This plate carries a row of straightening rollers in a copper tube machine and ties its stand together.

Datum: tube axis at the row's middle; x toward the incoming tube, y forward, z down.
- Roller body: 340 x 120 mm, centred, on the plate's upper face at z 42. The plate closes its open slide pockets. M8 screws come down at y -48, x ±45 and ±135; the body has M8 threads at y 46, x 0 and ±90.
- Two legs, 15 x 120 mm, with tops at z 57, x -165.5 and 212.5; M6 threads at y ±35.
- Tube guide on top at x 181; M6 threads at y ±16.
- Roller post against the end face at x 252; M6 screws at z 49.5, y -25.5 and -36.5.
- Another plate stands at x -173.
- The tube drags along x with up to 600 N.
- Yearly need: 120.

Everything in this stand is located from one flat piece, 425 x 120 x 15 mm. Bright S235 flat already has the two good faces it needs: the upper one closes the pockets and the slides run on it. The portal mill squares the ends, drills and taps.

The 15 mm thickness gives the body's M8 screws a full thread and leaves 4.5 mm of metal either side of the M6 threads in the end face. Strength is ample: 600 N acting 49.5 mm above the plate's middle is 29,700 N mm, and over 98 x 15²/6 = 3,675 mm³ at a leg's two counterbores that is 8 N/mm².

The left leg's screws sit under the roller body, so the leg holes are counterbored 7 mm deep from above. The three body screws from below are sunk 9 mm. All twelve outer edges have a 0.5 mm chamfer for the hands: with only those round the upper and lower faces broken, the four 15 mm corner edges between them would stay sharp.

CAD program (build123d, mm):

```python
"""Horizontal plate."""

from math import ceil
from build123d import *

def both(size, middle=0):
    return middle - size / 2, middle + size / 2


def corners(u, v):
    return [(u[0], v[0]), (u[1], v[0]), (u[1], v[1]), (u[0], v[1])]


def tap_drill(size, pitch=None):
    return ceil(10 * (size - (pitch or PITCH[size])) - 0.1) / 10


RIGHT = (1, 0, 0)
LEFT = (-1, 0, 0)
BACK = (0, 1, 0)
UP = (0, 0, 1)
DOWN = (0, 0, -1)
EDGE_BREAK = 0.5  # on plates that a hand meets
CLEAR = {3: 3.4, 4: 4.5, 5: 5.5, 6: 6.6, 8: 9, 10: 11}  # ISO 273
COUNTERBORE = {4: 8, 5: 10, 6: 11, 8: 15, 10: 18}
PITCH = {3: 0.5, 4: 0.7, 5: 0.8, 6: 1, 8: 1.25, 10: 1.5, 12: 1.75}


class Bank:
    """The sizes of a row of rollers."""
    def __init__(self, *sizes):
        self.name, self.x, self.depth, self.pitch, self.length, self.edges, self.screw_y, self.studs, self.seam = sizes


SHORT_STUD = 50
FLAT_BANK = Bank("horizontal", 730, DOWN, 90, 340, (-60, 60), -48, (SHORT_STUD, SHORT_STUD), None)
BANK_ROLLERS = 7
BODY_Z, BACKING_Z = (20, 42), (42, 57)
REAR_SCREW_Y = (-15, 46)
BANK_PLATE_X = (-173, 252)
BANK_LEG_X = (-165.5, 212.5)
BANK_LEG_SCREW_Y = (-35, 35)
ENTRY_SCREWS = [(y, -sum(BACKING_Z) / 2) for y in both(11, sum(BODY_Z) / 2)]
GUIDE_X = 181
GUIDE_SCREW_Y = (-16, 16)


def at(point, z=UP, x=None):
    """A place: the piece's origin at point, its Z and X along the given ways."""
    return Location(Plane(tuple(point), x_dir=x or (BACK if abs(z[0]) == 1 else RIGHT), z_dir=z))


def on(axis, level, points):
    """Points of a face across an axis (X: y, z; Y: x, z; Z: x, y), in space."""
    return [{"X": (level, u, v), "Y": (u, level, v), "Z": (u, v, level)}[axis] for u, v in points]


def across(axis, level):
    return {"X": Plane.YZ.offset(level), "Y": Plane.XZ.offset(-level), "Z": Plane.XY.offset(level)}[axis]


def push(sketch, axis, span, mode=Mode.ADD):
    extrude(sketch.sketch, span[1] - span[0], dir={"X": RIGHT, "Y": BACK, "Z": UP}[axis], mode=mode)


def prism(axis, outline, span, radius=0, mode=Mode.ADD):
    """An outline across an axis, extruded over a span of that axis."""
    with BuildSketch(across(axis, span[0])) as sketch:
        Polygon(*outline, align=None)
        if radius:
            fillet(sketch.vertices(), radius)
    push(sketch, axis, span, mode)


def block(x, y, z, mode=Mode.ADD):
    prism("Z", corners(sorted(x), sorted(y)), sorted(z), mode=mode)


def bosses(points, way, d, length, mode=Mode.ADD):
    with Locations(*[at(point, way) for point in points]):
        Cylinder(d / 2, length, align=(Align.CENTER, Align.CENTER, Align.MIN), mode=mode)


def holes(points, way, d, depth):
    """Drilled, reamed or tapped holes; a thread is drawn at its major diameter."""
    bosses(points, way, d, depth, Mode.SUBTRACT)


def blind_threads(points, way, size, depth, pitch=None):
    """Tapped to a depth; the core is drilled two pitches further."""
    pitch = pitch or PITCH[size]
    holes(points, way, size, depth)
    holes(points, way, tap_drill(size, pitch), depth + 2 * pitch)


def sunk_holes(points, way, size, depth, sink=None):
    """Clearance holes, counterbored for ISO 4762 heads."""
    holes(points, way, CLEAR[size], depth)
    holes(points, way, COUNTERBORE[size], sink or size + 1)


def roller_row(bank):
    """Each roller's place along the tube, and its side of it."""
    return [((k - BANK_ROLLERS // 2) * bank.pitch / 2, (-1) ** k) for k in range(BANK_ROLLERS)]


def body_screws(bank):
    return [(x, bank.screw_y) for x, side in roller_row(bank) if side > 0]


def rear_screws(bank):
    """Through the plate into the body: along one edge, and at the ends of a seam."""
    row = roller_row(bank)
    return [(x, REAR_SCREW_Y[1]) for x, side in row if side < 0] + [(x, REAR_SCREW_Y[0]) for x, _ in (row[0], row[-1]) if bank.seam]


top, thickness = BACKING_Z[0], BACKING_Z[1] - BACKING_Z[0]
with BuildPart() as part:
    block(BANK_PLATE_X, FLAT_BANK.edges, BACKING_Z)
    chamfer(part.edges(), EDGE_BREAK)  # the corner edges too
    holes(on("Z", top, body_screws(FLAT_BANK)), UP, 8, thickness)
    sunk_holes(on("Z", BACKING_Z[1], rear_screws(FLAT_BANK)), DOWN, 8, thickness)
    sunk_holes([(x, y, top) for x in BANK_LEG_X for y in BANK_LEG_SCREW_Y], UP, 6, thickness)
    holes([(GUIDE_X, y, top) for y in GUIDE_SCREW_Y], UP, CLEAR[6], thickness)
    blind_threads([(BANK_PLATE_X[1], -y, -z) for y, z in ENTRY_SCREWS], LEFT, 6, 14)

result = part.part
```
